Inside a drone's radar box, posts near the corners tie the ASA lid to the tub and set how far the gasket between them is squeezed. Each post fills the 120 mm between the lid's underside and a boss on the tub's floor. It is fixed for good to the lid, where a ring cut to suit it gives more support, and an M3 screw comes up from below through the boss. The squeezed gasket and the tub's contents pull each post with about 100 N, an estimate. A metal screen about 15 mm from its axis limits its width, and the radar's antennas close by want little metal. The lid must come off for repair many times. The yearly need is 240.

The post's length sets the gasket's squeeze, so it has to be a hard stop, cut to 120 mm. I saw it from ASA rod: the same plastic as the lid, so that solvent welds the two, and nothing that disturbs the antennas.

A diameter of 14 mm gives a weld of 154 mm² on its end, so 100 N is 0.65 MPa even without the ring. It also leaves about 8 mm to the screen.

Threads cut in ASA would wear with repeated opening. The lower end therefore has a 4 mm hole, 10 mm deep and drilled in a jig, for a heat-set M3 insert. There are 5 mm of plastic round it, enough to melt the insert in without bulging the post.

The part in OpenSCAD (millimetres):

```openscad
// Lid pillar. Solvent-welded under the lid, in a collar; the tub is screwed up against it, which squeezes the gasket by a third.

$fn = 96;
eps = 0.01;

BOX_WALL = 2;
BOX_Z = 125;
LID_Z = 252;
PILLAR_D = 14;
TUB_BOSS = [24, 3];

PILLAR_L = LID_Z - BOX_Z - 2 * BOX_WALL - TUB_BOSS[1];
PILLAR_HOLE = [4, 10];  // diameter, depth; for a heat-set insert

// A hole up from z = 0, that ends in the drill's point.
module drill(d, depth) {
    rotate_extrude()
        polygon([
            [0, -eps],
            [d / 2, -eps],
            [d / 2, depth],
            [0, depth + 0.6 * d / 2]
        ]);
}

difference() {
    cylinder(d = PILLAR_D, h = PILLAR_L);
    drill(PILLAR_HOLE[0], PILLAR_HOLE[1]);
}
```
